- Underside of one of three pads of a motion platform's top. Two legs end beneath it.
- Datum: x = 0 on the pad's middle line, y = 0 through both joint centres, y toward the platform's centre.
- Each leg has two bearing blocks, screwed on from below with M6 at (±93.2, 22.4), (±50.8, 46.9), (±53.2, -46.9) and (±10.8, -22.4). Their 5 mm dowels stand up 5 mm at (±80.7, 29.6), (±63.3, 39.6), (±40.7, -39.6) and (±23.3, -29.6), and must all enter together.
- From above come M6 clamping screws at (±99, 7), (±99, 45), (±106.4, 84.3) and (±115.9, 100.8); M6 screws pass through at (±99, -41) and (±99, -23); M8 at (±66, -32) and (±45, 87).
- Folded skirts beside it, from y = -55 to 60, have inner faces at x = ±113, with 4 mm bend radii above.
- Beyond them the webs of two top beams slant outward at 30° to y. Their inner faces run from (±115.7, 66.3) through (±142, 112), also with 4 mm bend radii above.
- Each leg pushes or pulls with up to 3.38 kN.
- 180 a year.

This plate is the nut for two sets of screws. Sixteen M6 threads take the clamping screws from above and the bearing blocks from below. At 8 mm each thread is 1.3 diameters long. A leg's pull of 3.38 kN is shared by four screws, and even on a single one it would stay well below the 9 kN or so to which an M6 is tightened.

Each leg brings four dowels on two separate blocks. Holes that fit tightly would not accept all four, so they are reamed to 5.1 mm in one jig. The dowels place the blocks, and the screws' clamping holds them.

The side edges stop at x = ±109, where the skirts' bends begin. From y = 62.8 they slant out to x = ±137.4, 4 mm inside the beams' webs, where the beams' bends begin. So the plate never touches a bend radius. The M8 and through-going M6 screws get clearance holes of 9 and 6.6 mm. The blank is laser-cut S235, tapped, reamed and powder-coated. The eight dowel holes and sixteen threads are plugged for the coat: 0.06 to 0.1 mm of powder on the wall would narrow 5.1 mm to between 4.9 and 4.98 mm, and the 5 mm dowels would not enter.

CAD program (OpenSCAD, mm):

```openscad
// Pad bottom plate.

$fn = 96;
eps = 0.01;

HANDS = [1, -1];
CORNER_ANGLE = -30;  // from the platform's centre, the right-hand top beam lies in this direction
EYE = [52, -222];  // centre of the upper cardan
CLEAR_M6 = 6.6;  // clearance holes
CLEAR_M8 = 9;
LEAD_IN = 0.5;
DOWEL_SLIP = 5.1;
PLATE = 4;  // sheet thickness of the skirts and top beams; also their inner bend radius
BLOCK_GAP = 32;
BLOCK_T = 16;
BLOCK_SCREW = 24.5;
BLOCK_DOWEL = 10;
PAD_T = 8;
PAD_Y = [-275, -110];
PAD_ROUND = 2;
WEB_R = 182;
WING_X = 117;
WING_SCREWS = [[99, -215], [99, -177]];
WEB_SCREWS = [[161, -66], [161, -47]];  // outward and sideways on the beam
STACK_HOLE = 6;
SLEEVES = [[99, -263], [99, -245]];
PAYLOAD_HOLES = [[66, -254], [45, -135]];  // M8
RADIAL = [cos(CORNER_ANGLE), sin(CORNER_ANGLE)];
ACROSS = [-sin(CORNER_ANGLE), cos(CORNER_ANGLE)];

// A whole outline from its right half.
function symmetric(corners) = concat(
    corners,
    [for (k = [len(corners) - 1 : -1 : 0]) [-corners[k].x, corners[k].y]]
);

// Where a line square to the corner's direction, at this radius, crosses y.
function x_at(radius, y) = (radius - y * RADIAL.y) / RADIAL.x;

function on_corner(radius, across) = RADIAL * radius + ACROSS * across;

BLOCK_MIDDLE = BLOCK_GAP + BLOCK_T / 2;

function block_points(offset) =
    [for (a = HANDS, b = HANDS) EYE + on_corner(b * offset, a * BLOCK_MIDDLE)];

BLOCK_SCREWS = block_points(BLOCK_SCREW);
BLOCK_DOWELS = block_points(BLOCK_DOWEL);
STACK_SCREWS = concat(WING_SCREWS, [for (p = WEB_SCREWS) on_corner(p[0], p[1])]);

// The children at the points and at their mirror images in x.
module at_both(points) {
    for (p = points, hand = HANDS)
        translate([hand * p.x, p.y])
            children();
}

module holes(points, d) {
    at_both(points) circle(d = d);
}

// A bore up from the underside, with a lead-in.
module seat(d, depth) {
    translate([0, 0, -eps]) {
        cylinder(d = d, h = depth + 2 * eps);
        cylinder(r1 = d / 2 + LEAD_IN + eps, r2 = d / 2, h = LEAD_IN + eps);
    }
}

module pad_outline(x, radius) {
    offset(r = PAD_ROUND) offset(delta = -PAD_ROUND)
        polygon(symmetric([
            [x, PAD_Y[0]],
            [x, (radius - x * RADIAL.x) / RADIAL.y],
            [x_at(radius, PAD_Y[1]), PAD_Y[1]]
        ]));
}

// Drawn in the machine's sizes, then moved to an origin level with the eye.
translate([0, -EYE.y, 0])
    difference() {
        linear_extrude(PAD_T)
            difference() {
                pad_outline(WING_X - 2 * PLATE, WEB_R - 2 * PLATE);
                holes(PAYLOAD_HOLES, CLEAR_M8);
                holes(SLEEVES, CLEAR_M6);
                holes(concat(STACK_SCREWS, BLOCK_SCREWS), STACK_HOLE);
            }
        at_both(BLOCK_DOWELS) seat(DOWEL_SLIP, PAD_T);
    }
```
